- Carries a robot's wrist on one side only, from the forearm. Datum: wrist axis meets forearm axis; x forward, z right.
- Forearm: flat face at z = -22, ending at x = -62.6. M4 threads at x = -110.1, -90.3 and -70.5, y = ±16.3. A tongue 9.85 wide and 2 high runs from x = -116.6 to -72.6.
- Bearing 30203 (40 outside, 13.25 wide) from z = -18.5 to -31.75. A needle thrust bearing, 39.7 across, runs against z = -34.
- The wrist bends ±105°. On the tool, 32.7 ahead of the wrist axis, a 5.5 mm screw head circles 33 mm from the tool's axis and must pass.
- A belt pulls the wrist rearward with 223 N at z = 32.75.
- 150 yearly.

The belt pulls far from this piece, so it bends the arm sideways: 223 N x 0.061 m = 13.6 N m. With 12 mm plate and 41.6 of full-thickness width at the narrowest between forearm and bearing, the stress is 13,600 / 1,000 = 14 MPa. Beside the bearing two walls of 3.2 x 15 are left; even with the whole moment on them it is 13,600 / 240 = 57 MPa, and 6061-T6 bears 240 before it yields. Stiffness counts more: over the free 50 mm it turns about 0.0016 rad. The tool's face, 41 mm ahead of the wrist axis, is 79 mm from the middle of that length, so it moves 0.0016 x 79 = 0.13 mm sideways. I accept that for a wrist open on one side.

It is milled from 6061-T6 plate. Six countersunk M4 hold it, and a 10 mm slot fits the tongue, which keeps it square to the forearm.

Round the bearing a boss rises 3 higher. The seat is 12.75 deep, so the bearing stands out 0.5 and the wrist doesn't rub. A 28 mm bore goes on through. The plain outer face carries the thrust bearing.

Both inner edges are cut back 7.5 deep in a large arc, where the circling screw head passes with the wrist fully bent.

The model, in build123d:

```python
"""Wrist bearing arm. Here z = 0 is its outer face, which is z = -34 from the brief's datum; x and y are the same."""

from collections import namedtuple
from math import acos, atan2, cos, degrees, dist, radians, sin, tan
from build123d import *

FOREARM = 222.6
CLEARANCE = {2: 2.4, 3: 3.4, 4: 4.5, 6: 6.6}  # ISO 273 medium
SUNK_HEAD = 2.24  # ISO 10642, in thread diameters
DRILL_POINT = 140
LEAD_IN, INSIDE_CORNER = 0.5, 3.3
PRESS = 0.02
Tapered = namedtuple("Tapered", "bore outside width cone cup")  # ISO 355
B30203 = Tapered(17, 40, 13.25, 12, 11)
CONE_GAP = 0.5  # between a cone and what stands still beside it
J5_LEFT = -22
WRIST_ARM_FROM, WRIST_ARM_HALF, WRIST_BOSS_R, WRIST_ARM_OUT, WRIST_BOSS_IN = 106, 24.5, 23.5, -34, -19
TONGUE = 10
WRIST_SLOT_TO = 157
RELIEF_AT, RELIEF_R, RELIEF_DEPTH = (-28, 20.8), 40, 7.5  # in the arm's inner edges, where the screw head that circles on the tool passes
WRIST_ARM_SCREWS = [(u, s * 16.3) for u in (112.5, 132.3, 152.1) for s in (1, -1)]


def facing(point, way, x_dir=None):
    """A place whose z points the given way."""
    return Plane(point, x_dir=x_dir, z_dir=way).location


def polar(radius, angle):
    return radius * cos(radians(angle)), radius * sin(radians(angle))


def above(points, z):
    """Holes or screws that enter from above at height z."""
    return [Pos(x, y, z) for x, y in points]


def below(points, z):
    return [Pos(x, y, z) * Rot(180, 0, 0) for x, y in points]


def shifted(points, x, y=0, turn=0):
    c, s = polar(1, turn)
    return [(x + a * c - b * s, y + a * s + b * c) for a, b in points]


def corners(points):
    """A turned section's corners: a point (r, z, c) is chamfered by c."""
    out = []
    for k, point in enumerate(points):
        if len(point) == 2:
            out.append(point)
            continue
        r, z, c = point
        for other in (points[k - 1], points[(k + 1) % len(points)]):
            share = c / dist((r, z), other[:2])
            out.append((r + (other[0] - r) * share, z + (other[1] - z) * share))
    return out


def section(points):
    """The face in XZ that a turned piece is revolved from."""
    return Face(Wire.make_polygon([(r, 0, z) for r, z in corners(points)]))


def wrap(*wheels):
    """The outline drawn taut round circles (x, y, r), taken counter-clockwise."""
    pairs = list(zip(wheels, wheels[1:] + wheels[:1]))
    normals = [degrees(atan2(b[1] - a[1], b[0] - a[0]) - acos((a[2] - b[2]) / dist(a[:2], b[:2]))) for a, b in pairs]

    def rim(wheel, angle):
        return Vector(wheel[:2]) + Vector(polar(wheel[2], angle))

    edges = []
    for k, (a, b) in enumerate(pairs):
        if a[2]:
            middle = normals[k - 1] + (normals[k] - normals[k - 1]) % 360 / 2
            edges.append(Edge.make_three_point_arc(rim(a, normals[k - 1]), rim(a, middle), rim(a, normals[k])))
        edges.append(Edge.make_line(rim(a, normals[k]), rim(b, normals[k])))
    return Face(Wire(edges))


def drilled(*steps):
    """Cuts a stepped hole (diameter, depth), ... at each current place."""
    points = [(0, 0), *[(d / 2, -depth) for d, depth in steps]]
    points += [(0, points[-1][1])] if points[-1][0] else []
    add(Solid.revolve(section(points), 360, Axis.Z), mode=Mode.SUBTRACT)


def plain(d, depth):
    drilled((d, 0), (d, depth))


def point_of(d):
    return d / 2 / tan(radians(DRILL_POINT / 2))


def blind(d, depth):
    drilled((d, 0), (d, depth), (0, depth + point_of(d)))


def countersunk(d, depth):
    drilled((SUNK_HEAD * d, 0), (CLEARANCE[d], (SUNK_HEAD * d - CLEARANCE[d]) / 2), (CLEARANCE[d], depth))


def seat(d, depth, far_mouth=False):
    """A bore with its lead-in."""
    end = [(d, depth - LEAD_IN), (d + 2 * LEAD_IN, depth)] if far_mouth else [(d, depth)]
    drilled((d + 2 * LEAD_IN, 0), (d, LEAD_IN), *end)


def both(x, y):
    return (x, y), (x, -y)


LOW = (Align.CENTER, Align.CENTER, Align.MIN)

rear, thick, boss = WRIST_ARM_FROM - FOREARM, J5_LEFT - WRIST_ARM_OUT, WRIST_BOSS_IN - WRIST_ARM_OUT
with BuildPart() as part:
    with BuildSketch():
        add(wrap((0, 0, WRIST_BOSS_R), (rear, WRIST_ARM_HALF, 0), (rear, -WRIST_ARM_HALF, 0)))
        with Locations((rear, 0)):
            RectangleRounded(2 * (WRIST_SLOT_TO - WRIST_ARM_FROM), TONGUE, INSIDE_CORNER, mode=Mode.SUBTRACT)
    extrude(amount=thick, dir=(0, 0, 1))
    with Locations(*above(both(RELIEF_AT[0], RELIEF_AT[1] + RELIEF_R), thick)):
        plain(2 * RELIEF_R, RELIEF_DEPTH)
    Cylinder(WRIST_BOSS_R - 0.3, boss, align=LOW)
    with Locations((0, 0, boss)):
        seat(B30203.outside - PRESS, B30203.width - CONE_GAP)
        plain(28, boss)
    with Locations(*below(shifted(WRIST_ARM_SCREWS, -FOREARM), 0)):
        countersunk(4, thick)
    with Locations(*[facing((u - FOREARM, WRIST_ARM_HALF, thick / 2), (0, 1, 0)) for u in (122.4, 142.2)]):
        blind(3.3, 5)

result = part.part
```
